A robot's deck rests on two aluminium angle rails, 30 x 30 x 4 mm, welded along the outside of its hull with one leg pointing outward at the top. Eight M6 bolts, four a rail at 190 mm pitch and 21 mm out from the hull, carry a 150 kg payload over rough ground. The outward leg needs support from below at three places on each rail, midway between bolts, so that spanners still reach the nuts. Inside the angle, each leg offers 26 mm. The pieces stay outdoors under paint, and 240 are needed a year.

A small triangle welded into the angle ties the two legs together and keeps the outer one square under the deck's load. Its legs are 25 mm long, which leaves 1 mm of the rail's 26 mm at each tip. I cut it from 4 mm 5052, as thick as the rail, so that both sides of each weld heat alike. The inner corner is cut off by 3 mm to clear the root of the angle. The two tips end in 3 mm flats, since a sharp point would melt away under the torch. Laser cutting gives the whole shape without tooling, and tumbling takes off the burrs, where paint would otherwise be thin.

The part in CadQuery (millimetres):

```python
"""Rail gusset."""

import cadquery as cq

RAIL_T = 4
GUSSET = 25

result = (
    cq.Workplane("XZ")
    .polyline([(3, 0), (GUSSET, 0), (GUSSET, -3), (3, -GUSSET), (0, -GUSSET), (0, -3)])
    .close()
    .extrude(RAIL_T / 2, both=True)
)
```
